An emergency stop button on an outdoor vehicle sits in the lid of a small box, and this part is that lid. The box is 62 mm square outside with 4 mm corner radii and 2.5 mm walls; from its centre, it has holes for 2.9 × 13 mm tapping screws at ±24.5 mm both ways, 11 mm deep. The button goes in the middle: a 22 mm thread that reaches 13 mm behind its collar, with a 6 mm nut. People will hit the button in a hurry, so allow 200 N along its axis. Rain and sun reach the outside. Only one is needed a year.

For a single lid I print in PETG, which stands the weather and gives a little when struck. It is printed flat, so the layers lie in the plane of the lid and the bending from a blow runs along them. The filament is yellow, because ISO 13850 asks for a yellow background behind a red emergency stop button; off-white would miss that.

Thickness comes from the 200 N blow. Taken as a strip across the box, 200 × 57 / 4 = 2.9 N m acts on the 39.7 mm left beside the hole. At 4 mm thick that gives 27 MPa, against about 45 MPa for PETG. Lid and nut together use 10 of the thread's 13 mm, and the tapping screws still reach 9 mm into the box.

The outline follows the box, so no ledge holds water or catches a sleeve. The button's hole is 22.3 mm and the screw holes are 3.4 mm. A 0.8 mm chamfer breaks the outer edge.

Left dry, the flat joint between lid and box would let rain creep through to the button's contacts. So the lid is bedded on a thin, unbroken bead of neutral-cure silicone when it is screwed down. The bead follows the box's rim and passes inside the screw hole at each corner, so that water which gets in past a screw stays outside it too. Whoever opens the box later cuts the bead with a thin blade and lays a fresh one.

The model, in CadQuery:

```python
"""Stop cover, printed in yellow PETG and bedded on silicone."""

import cadquery as cq


def grid(u, v):
    return [(a, b) for a in u for b in v]


def both(size):
    return -size, size


CLEAR = {3: 3.4, 4: 4.5, 5: 5.5, 6: 6.6}
STOP_BOX = 62
STOP_COVER_T = 4
STOP_HOLE = 22.3
STOP_CORNERS = grid(both(24.5), both(24.5))


def make_stop_cover():
    return (
        cq.Workplane("XY")
        .rect(STOP_BOX, STOP_BOX)
        .extrude(STOP_COVER_T)
        .edges("|Z")
        .fillet(4)
        .faces(">Z")
        .edges()
        .chamfer(0.8)
        .faces(">Z")
        .workplane(origin=(0, 0, 0))
        .hole(STOP_HOLE)
        .pushPoints(STOP_CORNERS)
        .hole(CLEAR[3])
    )


result = make_stop_cover()
```
